A 12 mm conduit feeds the camera on a robot arm. It comes off a spring reel and needs a fixed guide beside the arm's foot.

Take the middle of the arm's mounting plate as the datum, on its top face, with y to the rear. The conduit leaves the reel level and heading forward, at x = -88, y = 52, 40 mm above the plate. It must pass the guide at x = -88, y = 4, at the same height, then swing up and inward to follow the arm, at an angle that changes with the pose. As much as 1.4 m slides through and back on each tour.

The reel pulls 10 N, so the guide sees up to 20 N. The plate has one M4 thread at x = -88, y = 20 and ends at x = -100. The arm's foot is a 150 mm disc, 12 mm thick, round the datum; above it the arm is 116 mm across. Dust and some rain get in. Ten a year.

The conduit slides and bends here, so the guide must be smooth. I use a closed eye of 16 mm bore, which leaves 2 mm all round a 12 mm conduit. Both mouths open to 22.5 mm at the faces, because the conduit leaves at changing angles. They are rounded where they meet the bore, and the rim at each face is rounded to 2 mm too: a conduit that leaves at more than 37° to the eye's axis would rub on a plain edge there.

PA12 slides well without grease, and printing makes eye, post and foot in one piece.

The post is 16 mm wide and 12 mm deep. At its foot, 20 N on a 40 mm lever gives 800 N mm / 384 mm³ = 2 MPa, which is little for this plastic. The foot is 6 mm thick and runs back under the incoming conduit to the single screw, 16 mm behind the eye's middle. When the conduit pulls the eye back, the same 800 N mm bends the foot from the post to the screw, whose 4.5 mm hole leaves 11.5 mm of its width: 800 N mm / 69 mm³ = 12 MPa. That is nearly six times as much as in the post, but still only about a quarter of the 45 MPa or so that printed PA12 bears. Its width keeps it 5 mm from the arm's foot and 4 mm inside the plate's edge.

The part in CadQuery (millimetres):

```python
"""Conduit post."""

import cadquery as cq

GUIDE_BORE, GUIDE_WALL, GUIDE_W = 16, 4, 12  # the eye that the conduit slides through: bore, wall, length
CONDUIT_POST, CONDUIT_POST_FOOT, CONDUIT_POST_SCREW = (-88, 4, 40), (16, 30, 6), 16  # its eye from the middle of the arm plate

CLEAR = {2: 2.4, 2.5: 2.9, 3: 3.4, 4: 4.5, 5: 5.5, 6: 6.6, 8: 9, 10: 11}


def guide_bore():
    """The way through an eye, along y. Each mouth is a cone, rounded where it meets the bore."""
    r, w = GUIDE_BORE / 2, GUIDE_W / 2
    return (
        cq.Workplane("XY")
        .polyline([(0, -w - 1), (r + 3, -w - 1), (r, 3 - w), (r, w - 3), (r + 3, w + 1), (0, w + 1)])
        .close()
        .revolve(360, (0, 0), (0, 1))
        .edges(cq.selectors.RadiusNthSelector(0))
        .fillet(4)
    )


def make_conduit_post():
    """The conduit slides through its eye, from the reel behind it. The origin is on the plate's top face, straight under the eye: x = -88, y = 4 from the plate's middle."""
    height, depth = CONDUIT_POST[2], GUIDE_W / 2
    foot = (
        cq.Workplane("XY", origin=(0, -depth, 0))
        .box(*CONDUIT_POST_FOOT, centered=(True, False, False))
        .edges("|Z and >Y")
        .fillet(5)
    )
    post = cq.Workplane("XY").box(CONDUIT_POST_FOOT[0], GUIDE_W, height, centered=(True, True, False))
    eye = (
        cq.Workplane("XZ", origin=(0, 0, height))
        .circle(GUIDE_BORE / 2 + GUIDE_WALL)
        .extrude(depth, both=True)
    )
    return (
        foot.union(post.union(eye))
        .cut(guide_bore().translate((0, 0, height)))
        .edges("%CIRCLE")
        .filter(lambda e: 2 < e.radius() - GUIDE_BORE / 2 < 3)
        .fillet(2)  # the mouths' rims, where the conduit leaves at a steep angle
        .faces("<Z")
        .workplane(origin=(0, CONDUIT_POST_SCREW, 0))
        .hole(CLEAR[4])
    )


result = make_conduit_post()
```
